In a two-jaw lathe chuck this part turns an axial pull into jaw movement, both ways. 600 a year; greased. Depths are from its front face, in the forward position.

- Slides 16 mm in a hardened 116 mm bore.
- Two opposed jaw wedges: head 30 wide and 8.44 thick on a 12 web. The inner face is 31.5 from the axis at depth 0 and slopes outward 13° to depth 42. Outside the head, 10.5 is free up to the jaw's shoulder.
- Each wedge loads it with 38 kN radially, 39.6 kN square to the slope; at full stroke about 24 mm of wedge bears.
- A pull ring seats at depth 31: register bore 108, 2 deep, reaching forward; six M8 screws on 92 at 45, 90, 135, 225, 270 and 315° from the jaw line. Pull 23.2 kN.
- A nut's nose, 66 diameter, enters 10 from the rear.
- A fixed sleeve, 55.6 diameter, enters 20 from the front.
- Wedges enter from the front at assembly.

Two T-grooves at 13° grip the wedges: the lips pull them in, and the groove floors push them out. The faces slide under heavy load, so the plunger is turned from 20MnCr5, grooved on an angle plate, case-hardened and ground to 115.96.

The lips are 10 thick, which leaves 0.5 to the jaw's shoulder. Their roots are drilled 9.2 across, round for strength and as a run-out for the wheel. There the lip is 9.65 thick, and 19.8 kN acts about 4.1 from the root: 6 x 19,800 x 4.1 / (24 x 9.65²) = 220 MPa before the notch effect, which has to be tested.

The lips spring outward under load, so the rim is relieved by 0.3 beside the grooves. The 56.4 bore clears the sleeve. Under the groove it would leave a 3.3 wall at the front, but the lead-in thins this to 2.7 just behind the bore's chamfer and 1.9 at the face itself; over the front end of the nut's seat the wall is 3.1. Lead-ins at 30° at the front mouths catch the wedges.

The part in OpenSCAD (millimetres):

```openscad
// Wedge plunger. z = 0 is its back, and its front face lies at z = 31.
// Only BORE_FLOOR, PLUNGER_BACK and wedge_x count z from the chuck's face, 24 in front of the plunger.

$fn = 96;

PITCH = 1.25;  // ISO coarse thread M8
CORE = 6.8;
EDGE = 0.5;  // small chamfers
PLAY = 0.04;  // ground sliding fits
GAP = 0.5;  // faces that only pass each other
CHAMFER = 1;
BORE_D = 116;  // guides the plunger
BORE_FLOOR = -24;
WEDGE_ANGLE = 13;
SLOPE = tan(WEDGE_ANGLE);
WEDGE_X = 31.5;
HEAD_T = 8.5;
LIP_T = 10;
NECK_W = 17;
LIP_ROOT_D = 9.2;
LIP_ROOT_Y = 15.8;
LIP_EASE = 0.25;  // the lips open by this angle from their back end, so the loaded wedge bears all along
LIP_END = -34;
LEAD_ANGLE = 30;
MOUTH_LEAD = 1;
PLUNGER_L = 31;
PLUNGER_BORE = 56.4;
PLUNGER_BACK = BORE_FLOOR - PLUNGER_L;
RIM_RELIEF = 0.3;  // beside the grooves, where the rim springs out under load
RIM_RELIEF_ANGLE = 38;
RIM_RUNOUT = 8;
SPIGOT_D = 108;  // centres the ring on the plunger
SPIGOT_L = 2;
SPIGOT_PLAY = 0.1;
NUT_D = 66;
NUT_NOSE = 10;
NUT_PLAY = 0.2;
RING_M = 8;
RING_CIRCLE = 92;
RING_ANGLES = [45, 90, 135, 225, 270, 315];  // clear of the T-grooves
RING_TAP = 17;
HALVES = [0, 180];
EPS = 0.01;

r = (BORE_D - PLAY) / 2;
bore = PLUNGER_BORE / 2;
seat = (NUT_D + NUT_PLAY) / 2;
c = CHAMFER;
spigot = (SPIGOT_D - SPIGOT_PLAY) / 2;
step = SPIGOT_L + GAP;
ease = -LIP_END * tan(LIP_EASE);

// Where the slope that lies u outside the groove's floor crosses the height z, counted from the chuck's face.
function wedge_x(u, z) = WEDGE_X + u / cos(WEDGE_ANGLE) + (BORE_FLOOR - z) * SLOPE;

function arc(radius, from, to) =
    [for (i = [0:76]) let (a = from + (to - from) * i / 76) radius * [cos(a), sin(a)]];

module blank() {
    rotate_extrude($fn = 360)
        polygon([
            [seat, c], [seat + c, 0], [spigot - EDGE, 0], [spigot, EDGE], [spigot, step],
            [r - c, step], [r, step + c], [r, PLUNGER_L - c], [r - c, PLUNGER_L],
            [bore + EDGE, PLUNGER_L], [bore, PLUNGER_L - EDGE],
            [bore, NUT_NOSE + GAP], [seat, NUT_NOSE + GAP]
        ]);
}

module groove() {
    translate([WEDGE_X, 0, BORE_FLOOR - PLUNGER_BACK])
        rotate([0, -WEDGE_ANGLE, 0]) {
            // head of the T-groove, between floor and lips
            rotate([90, 0, 0])
                linear_extrude(2 * LIP_ROOT_Y, center = true)
                    polygon([[0, 2 * LIP_END], [HEAD_T - ease, 2 * LIP_END],
                             [HEAD_T + 2 * ease, -LIP_END], [0, -LIP_END]]);
            // its round roots, its neck, and the flat over its lips
            linear_extrude(4 * PLUNGER_L, center = true) {
                for (y = [-LIP_ROOT_Y, LIP_ROOT_Y])
                    translate([HEAD_T / 2, y])
                        circle(d = LIP_ROOT_D);
                translate([HEAD_T + LIP_T, 0])
                    square([HEAD_T + 2 * LIP_T, NECK_W], center = true);
                translate([HEAD_T + LIP_T, -BORE_D / 2])
                    square([LIP_T, BORE_D]);
            }
        }
}

module mouth() {
    depth = HEAD_T / 2;
    radius = HEAD_T / 2 + MOUTH_LEAD;
    hull()
        for (y = [-LIP_ROOT_Y, LIP_ROOT_Y])
            translate([wedge_x(HEAD_T / 2, BORE_FLOOR), y, PLUNGER_L - depth])
                cylinder(h = depth + EPS,
                         r1 = radius - depth * tan(LEAD_ANGLE),
                         r2 = radius + EPS * tan(LEAD_ANGLE));
}

module rim_relief() {
    middle = r - RIM_RELIEF + RIM_RUNOUT;
    translate([0, 0, -EPS])
        linear_extrude(PLUNGER_L + 2 * EPS) {
            polygon(concat(
                arc(middle - RIM_RUNOUT, -RIM_RELIEF_ANGLE, RIM_RELIEF_ANGLE),
                arc(middle + RIM_RUNOUT, RIM_RELIEF_ANGLE, -RIM_RELIEF_ANGLE)));
            for (a = [-RIM_RELIEF_ANGLE, RIM_RELIEF_ANGLE])
                rotate(a)
                    translate([middle, 0])
                        circle(RIM_RUNOUT);
        }
}

function drill_depth(thread) = thread + 2 * PITCH;

// Goes up from z = 0.
module tapped_hole(m, thread) {
    translate([0, 0, -EPS]) {
        cylinder(h = thread + EPS, d = m);
        cylinder(h = drill_depth(thread) + EPS, d = CORE);
    }
}

difference() {
    blank();
    for (half = HALVES)
        rotate(half) {
            groove();
            mouth();
            rim_relief();
        }
    for (a = RING_ANGLES)
        rotate(a)
            translate([RING_CIRCLE / 2, 0, 0])
                tapped_hole(RING_M, RING_TAP);
}
```
